Pilots pull a quadcopter's battery plug at an angle, and the upright socket needs support against that. The datum is the socket's centre on the top face of the frame's plate, z up, in mm.

- Socket: 10.2 × 5.2, standing from z 2 to 11.3. The two corners at its minus end are cut off by 1.7. The plug needs its mouth free.
- It stands on a base of 11.6 × 6.6 with corners of 1.5, which rises to z 2.
- The plate has an opening that reaches x ±8, so firm ground begins there.
- M2 screws at x ±10.4 go down through the plate into nuts.
- Load: 40 N at up to 30° off the vertical, so 20 N sideways at the socket's top.
- The piece goes on last, from above, over the wired socket.
- It must insulate. Outdoors, −10 to 40 °C; 1,500 a year.

Going on from above means one straight pocket, open at both ends. It follows the socket's keyed outline with 0.15 mm a side at the mouth, so the socket can lean only that far before the collar holds it, and the collar fits only one way round. Below, the pocket widens to clear the base.

The tower is 9.5 mm high, which leaves 1.8 mm of socket free for the plug. Its walls are about 1.5 mm on the long sides and 1.8 mm at the ends. Just above the flange, for 0.15 mm of height, the room for the base thins them to 0.9 and 1.2 mm, and to 0.25 mm at the two cut corners. There the side load bends the tower with 20 × 9.3 = 186 N mm. The long sides alone, 7.8 mm apart and about 8.5 × 0.9 mm each, take that at about 3 MPa, which is little for glass-filled nylon.

A 2 mm flange runs out to two ears, 7.2 mm wide, that bear on the plate beyond its opening. Tipping over the ears' edge, 20 N at 11.3 mm with 3.6 mm to the screws' line asks about 63 N of the two M2 screws together.

Glass-filled nylon insulates and is stiff enough for such walls. The piece is injection moulded and parts at the sole. The tower's walls and the keyed pocket have 1° of draft; the flange's rim, the room for the base and the screw holes are straight, but only about 2 mm deep. The lower mould half carries the pocket's core.

The part in CadQuery (millimetres):

```python
"""Socket collar. It is lowered over the socket and its base, and steadies the socket against the plug's side load."""

import cadquery as cq

M2_CLEAR = 2.2
DRAFT = 1
XT_L = 10.2
XT_W = 5.2
XT_CORNER = 1.7
COLLAR_L, COLLAR_W, COLLAR_H, COLLAR_FLANGE, COLLAR_EAR, COLLAR_SCREW_X = 14.4, 8.8, 9.5, 2, 7.2, 10.4
COLLAR_LEDGE, COLLAR_PLAY = 0.5, 0.3
BOSS_L = 11.6
BOSS_W = 6.6
BOSS_R = 1.5


def pair(x, y):
    return [(x, y), (-x, y)]


def xt_outline(length, width, corner, r=0.3):
    """The XT30's keyed outline: its minus end, toward -x, has the corners off."""
    x, y = length / 2 - r, width / 2 - r
    points = [(x, -y), (x, y), (corner - x, y), (-x, y - corner), (-x, corner - y), (corner - x, -y)]
    return cq.Workplane("XY").polyline(points).close().offset2D(r)


ledge = (
    cq.Workplane("XY")
    .rect(COLLAR_L + 2 * COLLAR_LEDGE, COLLAR_W + 2 * COLLAR_LEDGE)
    .extrude(COLLAR_FLANGE)
    .edges("|Z")
    .fillet(2.2)
)
flange = (
    cq.Workplane("XY")
    .slot2D(2 * COLLAR_SCREW_X + COLLAR_EAR, COLLAR_EAR)
    .extrude(COLLAR_FLANGE)
    .union(ledge)
    .edges("|Z")
    .filter(lambda e: abs(abs(e.Center().y) - COLLAR_EAR / 2) < 0.01 and abs(e.Center().x) < COLLAR_SCREW_X - 1)
    .fillet(2)
)

wall = xt_outline(COLLAR_L, COLLAR_W, 1.8, 1.5).extrude(COLLAR_H, taper=DRAFT)

# The pocket widens downward from the collar's top.
pocket = (
    xt_outline(XT_L + COLLAR_PLAY, XT_W + COLLAR_PLAY, XT_CORNER, 0.4)
    .extrude(COLLAR_H, taper=-DRAFT)
    .rotate((0, 0, 0), (1, 0, 0), 180)
    .translate((0, 0, COLLAR_H))
)

boss = (
    cq.Workplane("XY")
    .rect(BOSS_L + COLLAR_PLAY, BOSS_W + COLLAR_PLAY)
    .extrude(COLLAR_FLANGE + COLLAR_PLAY / 2)
    .edges("|Z")
    .fillet(BOSS_R)
)

screws = cq.Workplane("XY").pushPoints(pair(COLLAR_SCREW_X, 0)).circle(M2_CLEAR / 2).extrude(COLLAR_FLANGE)

collar = flange.union(wall).cut(pocket).cut(boss).cut(screws)

result = collar
```
